- What it does: carries the front journal of a crankshaft that lifts a sculpture's moving core.
- Shaft: ground steel, 9.91 mm, up to 60 rpm, greased by hand. It is located lengthwise elsewhere.
- Seat: a steel tube reamed to 12 mm, 15 mm outside and 31 long. The bush goes in from the crank's end, which is the datum.
- Room: a nut on the crank passes 6 mm from the datum, and a shoulder on the shaft stands 5 mm from it.
- Radial load: about 22 N in normal running, up to 480 N briefly in a jam.
- Dry hall, ten days of eight hours.
- Quantity: one.

At 60 rpm the surface moves at π × 10 = 31 mm/s, slow enough for a greased plain bush, and a ball bearing wouldn't fit in a 12 mm seat round a 10 mm shaft. I turn it from phosphor bronze, which runs well on steel.

The bore is 10 mm and the shank 12 mm long. Even the jam load gives only 480 / (10 × 12) = 4 MPa. The outside is 0.05 mm over its seat, for a press fit. Pressing can close the bore by up to 0.045 mm, and half of the 0.09 mm running play is then still left.

A flange of 15 × 1.5 mm stops the bush at the tube's end, so it can't creep inward. It clears the shaft's shoulder by 3.5 mm and carries no thrust. Bore and outside are cut in one chucking, so they are concentric. Small chamfers lead in the shaft and the press fit.

The model, in CadQuery:

```python
"""Journal bush."""

import cadquery as cq

SHAFT_D = 10
PRESS = 0.05
BEARING_D = 15
JOURNAL_BUSH = (SHAFT_D, 12, 12, BEARING_D, 1.5)


def turned(*corners):
    """A solid of revolution about Z through (radius, z) corners."""
    return cq.Workplane("XZ").polyline(corners).close().revolve(360, (0, 0), (0, 1))


def bush_profile(bore, outside, length, rim, rim_t, fit=PRESS):
    """A bronze bush, larger than its seat by fit: its shank runs from z = 0 up, its flange lies below."""
    r, big, lead = bore / 2, (outside + fit) / 2, 0.3
    collar = [(big, 0), (rim / 2, 0), (rim / 2, -rim_t)] if rim else [(big, lead), (big - lead, 0)]
    return [(r, lead - rim_t), (r, length - lead), (r + lead, length), (big - lead, length), (big, length - lead), *collar, (r + lead, -rim_t)]


result = turned(*bush_profile(*JOURNAL_BUSH))
```
